Bottom section of the jet stack in an oil diffusion pump: it gathers vapour from the boiler floor and feeds the lowest ring jet. Heights are from the floor, angles from the foreline.

- Floor: heated out to radius 239 mm, under 20 mm of oil. Oil from outside must get in at the foot, but no vapour out. Three 8 mm pins, 6 mm proud at radius 249, at 90, 180 and 270°, locate the part. It must fit at one angle only.
- Top: the jet leaves over an edge at radius 225, height 373. The next stage lies 4 mm above on three 10 mm spacers, with M5 screws from above, at radius 209 and 60, 180 and 300°.
- Side: an ejector, 80 mm outside, points out at 0°, height 165.
- Shell: 539.8 mm bore; the part is lifted out through it for washing.

It carries the stages above and a 40 N spring, in silicone oil vapour at up to 240 °C. 150 a year.

Half a metre across, this part would be mostly swarf if turned, so it is spun from 2 mm aluminium. The profile never narrows from top to foot, which lets it come off the former.

The foot has a radius of 250 mm, so it encloses the whole heated floor and the vapour rises inside. A 30° cone then brings the wall in to 225 mm, leaving a 45 mm passage to the shell for the pumped gas.

At the top the sheet turns inward as a lip, open to 398 mm. It leaves 5 mm inside the spacers and has three 6.4 mm holes for M5 clinch nuts, since 2 mm of aluminium is too thin to tap.

Eight slots at the foot, 6 mm wide and 10 high, let the oil in. They stay under its 20 mm depth, which seals them against vapour. Three notches of 8.8 mm fit the pins. A pin can't enter an oil slot and there is no notch at 0°, so the base drops home at one angle. The ejector's hole is 80.4 mm, for welding.

CAD program (CadQuery, mm):

```python
"""Jet base. Z = 0 lies 82 mm below the boiler floor, which is at FLOOR_Z; the foreline is toward +X."""

from math import cos, radians, sin, tan
import cadquery as cq

WELD_GAP = 0.2
FLOOR_Z = 82
FORE_Z = 247
NOZZLE_4 = (225, 455)
JET_T, JET_CORNER, JET_GAP, JET_SLOPE = 2, 4, 4, tan(radians(30))
LIP, SCREW_INSET, JET_SCREW_AZ = 26, 16, (60, 180, 300)
STEP = JET_T + JET_GAP
CLINCH_HOLE = 6.4
FOOT_R, FOOT_H, NOTCH_H, NOTCH_DEEP, NOTCH_CORNER = 250, 45, 10, 22, 2.5
PIN_D = 8
PIN_AZ = (90, 180, 270)
OIL_SLOT, OIL_SLOTS_AT = 6, (-60, 60)  # too narrow for a pin, so that the stack drops only with its ejector at the foreline
NOTCHES = [(az, at, OIL_SLOT) for az in range(0, 360, 90) for at in OIL_SLOTS_AT] + [(az, 0, PIN_D + 0.8) for az in PIN_AZ]  # side, offset, width: for the oil, for the pins
EJECTOR_D = 80


def polar(az, r):
    return r * cos(radians(az)), r * sin(radians(az))


def spun(outline):
    """The closed outline of (r, z), corner radius, revolved about Z; its first corner is sharp."""
    points = [(cq.Vector(*at), radius) for at, radius in outline]
    profile = cq.Workplane("XZ").moveTo(*outline[0][0])
    for (a, _), (b, radius), (c, _) in zip(points, points[1:], points[2:] + points[:1]):
        before, after = (b - a).normalized(), (c - b).normalized()
        trim = radius * tan(before.getAngle(after) / 2)
        start, end = b - before * trim, b + after * trim
        profile = profile.lineTo(start.x, start.y)
        if radius:
            profile = profile.tangentArcPoint((end.x, end.y), relative=False)
    return profile.close().revolve(360, (0, 0, 0), (0, 1, 0))


r, z = NOZZLE_4
foot_top = FLOOR_Z + FOOT_H
cone_top = foot_top + (FOOT_R - r) / JET_SLOPE
rise = JET_T * tan(radians(15))  # from the inside corners of the cone to the outside ones
tight, wide_bend = JET_CORNER, JET_CORNER + JET_T

base = spun([
    # inside of the sheet, downward
    ((r - LIP, z - JET_T), 0),
    ((r - JET_T, z - JET_T), tight),
    ((r - JET_T, cone_top), wide_bend),
    ((FOOT_R - JET_T, foot_top), tight),
    ((FOOT_R - JET_T, FLOOR_Z), 0),
    # outside, upward
    ((FOOT_R, FLOOR_Z), 0),
    ((FOOT_R, foot_top + rise), wide_bend),
    ((r, cone_top + rise), tight),
    ((r, z), wide_bend),
    ((r - LIP, z), 0),
])

# jet screws
base = base.cut(
    cq.Workplane("XY", origin=(0, 0, z))
    .pushPoints([polar(az, r - SCREW_INSET) for az in JET_SCREW_AZ])
    .circle(CLINCH_HOLE / 2)
    .extrude(STEP, both=True)
)

# ejector
base = base.cut(
    cq.Workplane("YZ", origin=(r, 0, FORE_Z))
    .circle(EJECTOR_D / 2 + WELD_GAP)
    .extrude(2 * STEP, both=True)
)

for az, offset, wide in NOTCHES:
    notch = (
        cq.Workplane("XY", origin=(FOOT_R, offset, FLOOR_Z))
        .box(2 * NOTCH_DEEP, wide, 2 * NOTCH_H)
        .edges("|X")
        .fillet(NOTCH_CORNER)
        .rotate((0, 0, 0), (0, 0, 1), az)
    )
    base = base.cut(notch)

result = base
```
